- The removable half of a split holder that grips a welding torch on a robot.
- Datum: the torch's axis, and the holder's lower edge.
- Torch: 30 mm diameter. A 32 mm collar on it rests against that lower edge, and above the collar 42 mm is plain.
- Fixed half: 50 mm wide and 36 mm high, its face 1 mm from the torch's axis. Two M4 threads, 19.5 mm either side of the axis, at mid-height. A pin there already sets the torch's angle.
- The torch weighs about 0.75 kg and is moved at up to 2 g, with a hose pulling on it.
- Spatter and heat from the arc nearby.
- Torches are changed with one hex key.
- 600 a year.

The clamp must close on the torch before it meets the other half. I stop its face 1 mm short of the torch's axis, which leaves a 2 mm gap between the halves, so the screws always pull on the torch.

It is as wide and high as the fixed half, 50 × 36 mm. Behind the torch there is 5 mm of metal. The load is small, about 15 N at 2 g plus the hose, so stiffness and handling decide that wall. Aluminium 6061-T6 bears the spatter and heat that would mark a plastic clamp.

The M4 heads sit in counterbores with 6 mm of metal under them, and nothing stands out to catch the hose. Between each screw's counterbore and the torch's bore 2.0 mm remain at the thinnest, which keeps the screws close in. The outer corners are rounded to 12 mm.

The outline is the same all the way up, so it is profiled from plate, faced on its back and counterbored. No tool of its own is needed.

CAD program (FreeCAD, mm):

```python
"""Torch clamp. The torch's axis stands at x = -102, y = 0, and the holder's lower edge is at z = 208."""

import FreeCAD as App
import Part
from FreeCAD import Vector

CLEARANCE = {2: 2.4, 3: 3.4, 4: 4.5, 5: 5.5, 6: 6.6, 8: 9}
COUNTERBORE = {2: 4.4, 3: 6.5, 4: 8, 5: 10, 6: 11}
CLAMP_GRIP = 7
BRACKET_END = 208
SLIT = 2
HOLDER_END, HOLDER_WIDTH, HOLDER_WALL, CLAMP_SCREW_Y = 244, 50, 5, 19.5
TORCH_X = -102
TORCH_D = 30


def drill(part, places, diameter, depth):
    return part.cut([Part.makeCylinder(diameter / 2, depth, place, Vector(1, 0, 0)) for place in places])


def counterbore(part, seats, size, grip):
    """For cap screws: a clearance hole under each seat, and room for the head above it."""
    part = drill(part, seats, CLEARANCE[size], grip)
    return part.cut([Part.makeCylinder(COUNTERBORE[size] / 2, 50, seat, Vector(-1, 0, 0)) for seat in seats])


CLAMP_SCREWS = [Vector(TORCH_X - CLAMP_GRIP, side * CLAMP_SCREW_Y, (BRACKET_END + HOLDER_END) / 2) for side in (-1, 1)]

height = HOLDER_END - BRACKET_END
back = TORCH_X - TORCH_D / 2 - HOLDER_WALL
clamp = Part.makeBox(TORCH_D / 2 + HOLDER_WALL - SLIT / 2, HOLDER_WIDTH, height,
                     Vector(back, -HOLDER_WIDTH / 2, BRACKET_END))
corners = [e for e in clamp.Edges
           if abs(e.CenterOfMass.x - back) < 1e-6 and e.BoundBox.ZLength > height / 2
           and e.BoundBox.YLength < 1e-3]
clamp = clamp.makeFillet(12, corners)
clamp = clamp.cut(Part.makeCylinder(TORCH_D / 2, height, Vector(TORCH_X, 0, BRACKET_END)))
clamp = counterbore(clamp, CLAMP_SCREWS, 4, CLAMP_GRIP)

result = clamp.removeSplitter()
Part.show(result)
```
